- Hinged cover of a heated chamber, 176 x 180 inside. Datum: chamber centre, underside of the closed lid, 3 above the chamber's rim.
- Gasket: a ring with a 190 x 194 centre line, corner radius 14; 9.3 high, to be squeezed 1.3. Its root is 7 wide and 4 high and grips by being pressed in.
- Rear: two friction hinges at x = ±65, pins at y = 145. Their 60 wide, 7 thick leaves lie 7 above the datum, reach forward to y = 115, and take M6 screws at y = 127, 18 either side of each centre.
- Front: a latch spindle at y = -138 in a pressed bush, 16 outside, 12 long. Two 5 mm stop pins beside it, at (12.5, -133) and (-5, -150.5), stand 5 below the lid.
- Seal force 2,500 N plus 1,300 N pressure; the latch takes 1,950 N.
- The hinges hold 10 N m.
- Formalin and solvent vapour, wax, 70 °C. 400 a year.

The lid is a stiff plate held at the rear and at one point in front. I mill it from 19.05 mm 6061-T6 plate, 228 x 313; steel would be too heavy for hinges that hold 10 N m. Electroless nickel protects it from wax, formalin and solvent vapour.

The gasket groove is 5 deep: 9.3 high less 1.3 squeeze less the 3 mm gap. At 6.4 wide it pinches the 7 mm root. Inside it a 9 mm pocket takes off 0.7 kg and leaves 10 mm of metal. Even if the whole width were that thin, 1,950 N x 138 mm would give 70 MPa, well under yield.

Two rebates let the hinge leaves in and leave 7 mm, all of it thread for the M6 screws. The bush hole goes through; the stop-pin holes are blind, so the top stays closed there. Top edges are rounded to R2 for hands, and the corners to R18.

The model, in CadQuery:

```python
"""Lid, as closed. x and y count from the chamber's centre, z from 12.3 below the lid's underside."""

import cadquery as cq

TIGHT = 0.03  # holes for pressed pins and bushes are reamed so much under size
LID_W, LID_FRONT, LID_REAR, LID_R, LID_EDGE, LID_T, LID_GAP = 228, -170, 143, 18, 2, 19.05, 3
FLANGE_T = 9.3
Z_LID = FLANGE_T + LID_GAP
TANK_W = 176
TANK_L = 180
SEAL = (TANK_W + 14, TANK_L + 14, 14)
SEAL_W = 6.4
SEAL_DEEP = 5
LID_POCKET, LID_POCKET_DEEP = (TANK_W - 6, TANK_L - 6, 12), 9
PIVOT_Y = 145
PIVOT_X = 65
PIVOT_L = 60
PIVOT_HOLES = 18
PAD_T = 10
Z_PAD = FLANGE_T + PAD_T
REBATE = (PIVOT_L + 6, PIVOT_L + 6, 6)
SPINDLE_Y = -138
BUSH_D = 16
PIN_D = 5
STOP_PINS = [(12.5, PIN_D), (-PIN_D, -12.5)]
SIDES = (-1, 1)

LID_SCREWS = [
    (side * PIVOT_X + s * PIVOT_HOLES, PIVOT_Y - PIVOT_HOLES) for side in SIDES for s in SIDES
]


def drilled(d, depth):
    """Blind holes that end in the drill's point."""
    return (
        cq.Workplane("XZ")
        .polyline([(0, 0), (d / 2, 0), (d / 2, depth), (0, depth + 0.3 * d)])
        .close()
        .revolve(360, (0, 0, 0), (0, 1, 0))
    )


def plate(w, d, t, r=2):
    return cq.Workplane("XY").box(w, d, t, centered=(True, True, False)).edges("|Z").fillet(r)


def seal_line(grow):
    """The gasket's centre line, moved outward."""
    return SEAL[0] + 2 * grow, SEAL[1] + 2 * grow, SEAL[2] + grow


top = Z_LID + LID_T

lid = (
    plate(LID_W, LID_REAR - LID_FRONT, LID_T, LID_R)
    .translate((0, (LID_FRONT + LID_REAR) / 2, Z_LID))
    .faces(">Z")
    .edges()
    .fillet(LID_EDGE)
)

seal_w, seal_l, seal_r = seal_line(SEAL_W / 2)
core_w, core_l, core_r = seal_line(-SEAL_W / 2)
groove = plate(seal_w, seal_l, SEAL_DEEP, seal_r).cut(plate(core_w, core_l, SEAL_DEEP, core_r))
lid = lid.cut(groove.translate((0, 0, Z_LID)))

pocket = plate(LID_POCKET[0], LID_POCKET[1], LID_POCKET_DEEP, LID_POCKET[2])
lid = lid.cut(pocket.translate((0, 0, Z_LID)))

rebate = plate(REBATE[0], REBATE[1], LID_T, REBATE[2])
for s in SIDES:
    lid = lid.cut(rebate.translate((s * PIVOT_X, PIVOT_Y, Z_PAD)))

lid = (
    lid.copyWorkplane(cq.Workplane("XY", origin=(0, 0, top)))
    .pushPoints(LID_SCREWS)
    .hole(6)
)
lid = (
    lid.copyWorkplane(cq.Workplane("XY", origin=(0, 0, top)))
    .pushPoints([(0, SPINDLE_Y)])
    .hole(BUSH_D - TIGHT)
)

for x, y in STOP_PINS:
    lid = lid.cut(drilled(PIN_D - TIGHT, 12).translate((x, SPINDLE_Y + y, Z_LID)))

result = lid
```
